Design the part that closes each end of a permanent-magnet rotor. It backs up the laminated core, locates the magnets endways, and gives us a place for balancing putty.

Datum is the core's end face, on the shaft's axis. The shaft is 21.94 mm across with a flat 9.97 mm from its centre, and the part must slide over it and be bonded. The magnets lie round the core between radii of 14.8 and 18.8 mm, with alternating poles, under tape that reaches 19 mm. The stator's bore is 39 mm, and the rotor is pushed in through it. From 2.8 mm beyond the core, potting comes in to a radius of 18 mm.

The putty is a dab 2.6 mm across at a radius of about 15 mm. Top speed is 5,000 rpm. Two a motor, so 60,000 a year.

The ring touches the ends of north and south magnets, so ordinary steel would short their flux. Stainless 304 is practically non-magnetic and stamps well, and 60,000 a year justify a progressive die. Tumbling takes the burrs off, so the ring lies flat on the core.

It is 36.6 mm across. That covers 3.5 of the magnets' 4 mm, enough to stop and bond them, and stays 0.7 mm inside the tape's surface, so the ring never rubs as the rotor goes in.

At 2 mm thick it leaves 0.8 mm to the potting. The putty sits further in, where the potting is open.

The bore is 22 mm with a flat 10 mm from the centre. That is 0.06 mm of play on the shaft's diameter for the adhesive, and the flat keeps the ring from turning.

CAD program (build123d, mm):

```python
"""End ring. Non-magnetic; closes the stack, covers the magnets' ends and takes the balancing putty."""

from build123d import *

END_RING_D = 36.6
END_RING_T = 2
CORE_SEAT_D = 22
CORE_FLAT = 10


def core_bore():
    with BuildSketch() as sketch:
        Circle(CORE_SEAT_D / 2)
        with Locations((0, CORE_FLAT)):
            Rectangle(CORE_SEAT_D, 5, align=(Align.CENTER, Align.MIN), mode=Mode.SUBTRACT)
    return sketch.sketch


def end_ring_sketch():
    with BuildSketch() as sketch:
        Circle(END_RING_D / 2)
        add(core_bore(), mode=Mode.SUBTRACT)
    return sketch.sketch


with BuildPart() as part:
    extrude(end_ring_sketch(), amount=END_RING_T)

result = part.part
```
